Fitters and utility staff need two live terminals closed off, yet visible. Datum: centre of the housing's top, z up, in mm.

- A plinth, 57.5 x 30.5, rises to 3.5; on it a block, 27 x 26, rises to 8, with a 7 land at 8.5.
- Terminals at x ±21.5; their screw heads reach 11, or 13 over a wire.
- Wires 3.7 thick come in from the front, beside the screws. Ring-lug wires come in from behind, on the screws' axes, only on some jobs.
- An M3 screw on the centre line holds the part down to the land. Its head is 7 across and 5 high, with a hole for 0.8 sealing wire 1.8 above its underside.
- A 12 mm finger must not enter.

Room: 74.5 x 42, up to z = 28. V0 plastic, 100,000 a year.

Visible terminals and a V0 rating lead to clear polycarbonate, injection moulded in a polished tool. The walls are 1.5, drafted 1 degree.

Two hoods cover the terminals, 16 high outside and 14.5 inside. At the rim the cover is 58 x 31 inside, so the plinth locates it with about 0.2 a side. Between the hoods a trough puts its 1.5 floor on the land, and the screw clamps straight through it by a 3.4 hole. Thin walls close the trough front and rear. Each has a 1.6 hole level with the one in the screw's head, for the sealing wire.

The front ports are 4.8 wide on 48 centres, 2.5 outside the screws' axes, so a wire arrives beside the shank. At the rear, arches 7.5 wide are scored to a 0.4 web and broken out only for lugs. Their legs lean 3 degrees, so the widest opening is about 8.5, narrower than the 12 finger; how far its tip reaches past a lug has to be tested. The rear scores and the rear seal hole need a slide, and the front seal hole needs a second one.

The model, in build123d:

```python
"""Cover. Two hoods over the terminals; it sits round the plinth, under the knurled screw.

Heights count from the housing's base, so the brief's datum, the housing's top, is at z = 82. The front is toward -y.
"""

from math import cos, radians, sin, tan
from build123d import *

CASE_H = 82
BLOCK_TOP = 90
DRAFT = 1
M3_CLEAR = 3.4
SEAT_H = 0.5
POST_DX = 43
COVER_W, COVER_D, COVER_TOP, COVER_WALL, COVER_R = 61, 34, 98, 1.5, 0.8
TROUGH_TOP_W, TROUGH_FLOOR_W, BRIDGE_TOP = 27.5, 24, 96.5
PORT_DX, PORT_W, PORT_TOP = 48, 4.8, 91
ARCH_LEAN = 3  # degrees, where the mould's halves shut on each other
KNOCKOUT_W, KNOCKOUT_TOP = 7.5, 95.5  # scored arches, broken out for ring lugs
KNOCKOUT_T, SCORE_W, SCORE_WEB = 1.1, 0.6, 0.4
SEAL_D, SEAL_RISE = 1.6, 1.8  # holes for sealing wire, above the trough's floor
TROUGH_Z = BLOCK_TOP + SEAT_H + COVER_WALL


def trough(floor, inset=0, radius=0):
    """The section of the dip between the cover's hoods, from a floor up to their top."""
    slope = (TROUGH_TOP_W - TROUGH_FLOOR_W) / 2 / (COVER_TOP - TROUGH_Z)
    top = TROUGH_TOP_W / 2 + inset
    foot = top - slope * (COVER_TOP - floor)
    with BuildSketch() as dip:
        Polygon((-foot, floor), (foot, floor), (top, COVER_TOP), (-top, COVER_TOP), align=None)
        if radius:
            fillet(dip.vertices().group_by(Axis.Y)[0], radius)
    return dip.sketch


def arches(spacing, width, top):
    """Two round-topped openings that rise from the cover's rim."""
    radius, lean = width / 2, radians(ARCH_LEAN)
    x, z = radius * cos(lean), top - radius * (1 - sin(lean))
    foot = x + (z - CASE_H) * tan(lean)
    with BuildSketch() as pair:
        for middle in (-spacing / 2, spacing / 2):
            with BuildLine():
                Polyline((middle - x, z), (middle - foot, CASE_H), (middle + foot, CASE_H), (middle + x, z))
                RadiusArc((middle - x, z), (middle + x, z), radius)
            make_face()
    return pair.sketch


def rear_skin(depth):
    """What lies under the cover's drafted rear face, from this depth inward."""
    with BuildPart() as slab:
        with BuildSketch(Plane.XY.offset(CASE_H)):
            with Locations((0, COVER_D / 2 - depth)):
                Rectangle(COVER_W, 2 * COVER_WALL, align=(Align.CENTER, Align.MAX))
        extrude(amount=COVER_TOP - CASE_H, taper=DRAFT)
    return slab.part


def cover_room():
    """The cover's hollow, round in all its corners, with the two knock-outs that thin its rear wall."""
    with BuildPart() as room:
        with BuildSketch(Plane.XY.offset(CASE_H)):
            Rectangle(COVER_W - 2 * COVER_WALL, COVER_D - 2 * COVER_WALL)
        extrude(amount=COVER_TOP - COVER_WALL - CASE_H, taper=DRAFT)
        with BuildSketch(Plane.XZ):
            add(trough(TROUGH_Z - COVER_WALL, COVER_WALL, COVER_R + COVER_WALL))
        extrude(amount=COVER_D, both=True, mode=Mode.SUBTRACT)
        roofs, walls = room.faces().group_by(Axis.Z)[-1], room.faces().sort_by(Axis.Y)
        corners = {edge for face in (*roofs, walls[0], walls[-1]) for edge in face.edges()}
        fillet([edge for edge in corners if edge.center().Z > CASE_H + COVER_WALL], COVER_R)
        with BuildSketch(Plane.XZ):
            add(arches(POST_DX, KNOCKOUT_W, KNOCKOUT_TOP))
        add(rear_skin(KNOCKOUT_T) & extrude(amount=-COVER_D, mode=Mode.PRIVATE))
    return room.part


def cover_well():
    """The trough between the two walls that bridge it, round in all its corners."""
    bridge_y = COVER_D / 2 - COVER_WALL - (TROUGH_Z - CASE_H) * tan(radians(DRAFT))
    with BuildPart() as well:
        with BuildSketch(Plane.XZ):
            add(trough(TROUGH_Z))
        extrude(amount=COVER_D, both=True)
        with BuildSketch(Plane.YZ):
            with Locations((0, TROUGH_Z)):
                Trapezoid(2 * bridge_y, COVER_TOP - TROUGH_Z, 90 + DRAFT, align=(Align.CENTER, Align.MIN))
        extrude(amount=COVER_W, both=True, mode=Mode.INTERSECT)
        fillet(well.edges() - well.edges().group_by(Axis.Z)[-1], COVER_R)
    return well.part


with BuildPart() as cover:
    with BuildSketch(Plane.XY.offset(CASE_H)):
        RectangleRounded(COVER_W, COVER_D, COVER_WALL)
    extrude(amount=COVER_TOP - CASE_H, taper=DRAFT)
    # the trough, bridged by the front and rear walls
    with BuildSketch(Plane.XZ):
        add(trough(BRIDGE_TOP))
    extrude(amount=COVER_D, both=True, mode=Mode.SUBTRACT)
    fillet(cover.edges().group_by(Axis.Z)[-1], COVER_R)
    add(cover_well(), mode=Mode.SUBTRACT)
    add(cover_room(), mode=Mode.SUBTRACT)
    # a score round each knock-out
    with BuildSketch(Plane.XZ.offset(-COVER_D / 2)):
        add(arches(POST_DX, KNOCKOUT_W, KNOCKOUT_TOP))
        add(arches(POST_DX, KNOCKOUT_W - 2 * SCORE_W, KNOCKOUT_TOP - SCORE_W), mode=Mode.SUBTRACT)
    add(extrude(amount=COVER_WALL, mode=Mode.PRIVATE) - rear_skin(KNOCKOUT_T - SCORE_WEB), mode=Mode.SUBTRACT)
    # wire ports, seal holes, screw hole
    with BuildSketch(Plane.XZ):
        add(arches(PORT_DX, PORT_W, PORT_TOP))
    extrude(amount=COVER_D, mode=Mode.SUBTRACT)
    with Locations(Location((0, 0, TROUGH_Z + SEAL_RISE), (90, 0, 0))):
        Hole(SEAL_D / 2)
    Hole(M3_CLEAR / 2, COVER_TOP)  # ISO 273 clearance for M3

result = cover.part
```
